- End wall of a mower's electrics box, with the air outlet and the radio aerial.
- Datum: lower front corner, x rearward, z up; mm.
- The box's folded sheet ends against it along the front (x = 0), the floor (z = 0) and two 36 mm flanges: one rearward from the front at the top (z = 253), one up from the floor at the rear (x = 267).
- The lid's underside runs from (267, 157) up to (146, 253), then forward at z = 253.
- Outlet: a louvred filter 86 square, centred at (61, 128), on M4 screws 71.5 apart each way. A fan on the far wall moves 64 m³/h in free air.
- Aerial: 6.35 mm bulkhead thread at (137, 203), with a nut inside.
- 48 V terminals inside: no fingers, even with the filter off.
- Rain and dust; 300 a year.

Front, floor and lid give the outline: 267 mm long and 253 mm high, with the upper rear corner cut off along the lid's slope. The corners have a 4 mm radius. It is a flat blank of 2 mm DC01, laser-cut and welded to the box.

One round hole behind the filter would pass the most air, but it would open the terminals to a hand when the filter is off. I cut twelve curved slots instead, 6 mm wide, in three rings of 14, 25 and 36 mm radius. Webs of 5 mm between the rings and bridges of about 6 mm keep the sheet stiff.

The slots open about 23 cm². At the fan's free flow the air would rush through at nearly 8 m/s, so the real flow will be lower; that is to be tested. The filter's screws get 4.5 mm holes and the aerial 6.5 mm.

The part in OpenSCAD (millimetres):

```openscad
// Right wall, drawn flat: x rearward, y up, z = 0 on the outer face. The brief's datum, the lower front corner, is at (363, 350).

$fn = 96;

CLEAR_4 = 4.5;  // ISO 273 medium

FRAME_END = 363;
BOX_REAR = 632;
BOX_FLOOR = 350;
BOX_TOP = 605;
BOX_T = 2;
BOX_CHAMFER = [510, 508];
FAN_AT = [424, 478];
AERIAL_AT = [500, 553];
FAN_PITCH = 71.5;
AERIAL_D = 6.5;
SLOT_WIDTH = 6;

// Round holes, to be cut from a profile.
module holes(places, d) {
    for (place = places)
        translate(place) circle(d = d);
}

FAN_SCREWS = [for (x = [-1, 1], y = [-1, 1]) FAN_AT + [x, y] * FAN_PITCH / 2];

// The two knees of the lid's line, so far inside its outer face.
function lid_knees(inset) =
    let (slope = atan2(BOX_TOP - BOX_CHAMFER[1], BOX_REAR - BOX_CHAMFER[0]))
    [
        [BOX_REAR - inset, BOX_CHAMFER[1] - inset * tan(45 - slope / 2)],
        [BOX_CHAMFER[0] - inset * tan(slope / 2), BOX_TOP - inset]
    ];

// The end of the box, one thickness inside the lid.
module box_wall() {
    knees = lid_knees(BOX_T);
    offset(r = 2 * BOX_T) offset(delta = -2 * BOX_T)
        polygon([
            [FRAME_END, BOX_FLOOR],
            [BOX_REAR - BOX_T, BOX_FLOOR],
            knees[0],
            knees[1],
            [FRAME_END, BOX_TOP - BOX_T]
        ]);
}

function polar(r, a) = r * [cos(a), sin(a)];

// A slot with round ends along an arc about the origin.
module slot_arc(r, start, end, width) {
    steps = 32;
    turn = (end - start) / steps;
    polygon(concat(
        [for (i = [0:steps]) polar(r + width / 2, start + i * turn)],
        [for (t = [7.5:7.5:172.5]) polar(r, end) + polar(width / 2, end + t)],
        [for (i = [0:steps]) polar(r - width / 2, end - i * turn)],
        [for (t = [7.5:7.5:172.5]) polar(r, start) + polar(width / 2, start + 180 + t)]
    ));
}

module right_wall() {
    linear_extrude(height = BOX_T)
        difference() {
            box_wall();
            holes([AERIAL_AT], AERIAL_D);
            holes(FAN_SCREWS, CLEAR_4);
            translate(FAN_AT)
                for (r = [14, 25, 36], k = [0:3])
                    slot_arc(r, 90 * k + 350 / r, 90 * k + 90 - 350 / r, SLOT_WIDTH);
        }
}

right_wall();
```
